Where hoses from the turret end on a demolition arm, the tool's hoses plug in. We need a bracket there on each flank of the arm, one shape for both: 300 a year.

It stands square to the arm's side plate and is fixed to it. Measure down from the arm's pin line, which runs through its root pin parallel to the side plate's edges here, and out from the side plate's face. The side plate reaches from 64 above the line to 38 below.

- Tool coupling: M22 bulkhead thread, 85 below, 52 out. Its nuts are up to 32 across flats. It weighs 1.1 kg and sticks out 340 mm.
- Two hose unions: M16 bulkhead thread, 20 below and 10 above, both 32 out. Nuts 24 across flats.

A sloping guard covers the place from above. Its foot lies on the side plate down to 16 above the line, and further out nothing may rise more than 40 above it. The breaker shakes the arm, and fittings are tightened in place.

The bracket must hold three fittings still while they are wrenched and shaken, and it has only a short edge on the arm to stand on. A flat plate does it, laser-cut from 6.35 mm S355, which welds to the arm's side.

The welded edge runs from 12 above the pin line to 34 below: 46 mm, clear of the guard's foot by 4 mm and of the side plate's lower edge by 4. From there the plate widens outward and down, so that the heavy coupling sits in a broad lobe. Above, it rises to 30 mm, under the guard.

The holes are 22.5 and 16.5 mm, for M22 and M16 with 0.5 mm of play. The unions stand 30 mm apart, so their 24 mm nuts pass each other. Outer corners are rounded by 10 to 12 mm, because hoses swing past them. A flat plate with no bend serves both flanks when turned over.

CAD program (CadQuery, mm):

```python
"""Coupling bracket. X runs down from the arm's pin line, Y outward from the arm's middle; the side plate's face lies at Y = 68.44."""

import cadquery as cq

T6 = 6.35
T8 = 7.94
BUSH_FLANGE = 2
END_PLAY = 0.5
LONG_TUBE = 58
WIDE_FORK = LONG_TUBE + BUSH_FLANGE + END_PLAY
ARM_2_IN = WIDE_FORK
ARM_2_OUT = ARM_2_IN + T8
ARM_2_BOTTOM = 38
COUPLING_AT = (85, 120)
UNIONS = [(20, 100), (-10, 100)]


# A corner (x, y, r) is rounded with that radius.
outline = [(-12, ARM_2_OUT), (ARM_2_BOTTOM - 4, ARM_2_OUT), (ARM_2_BOTTOM - 4, 78, 4), (112, 95, 12), (112, 146, 12), (-30, 120, 10), (-30, 80, 6), (-12, 76, 2)]

plate = cq.Workplane("XY").polyline([c[:2] for c in outline]).close().extrude(T6)
for x, y, r in [c for c in outline if len(c) > 2]:
    plate = plate.edges("|Z").edges(cq.selectors.NearestToPointSelector((x, y, T6 / 2))).fillet(r)

result = (
    plate.faces(">Z").workplane(origin=(0, 0, 0))
    .pushPoints([COUPLING_AT]).hole(22.5)
    .pushPoints(UNIONS).hole(16.5)
)
```
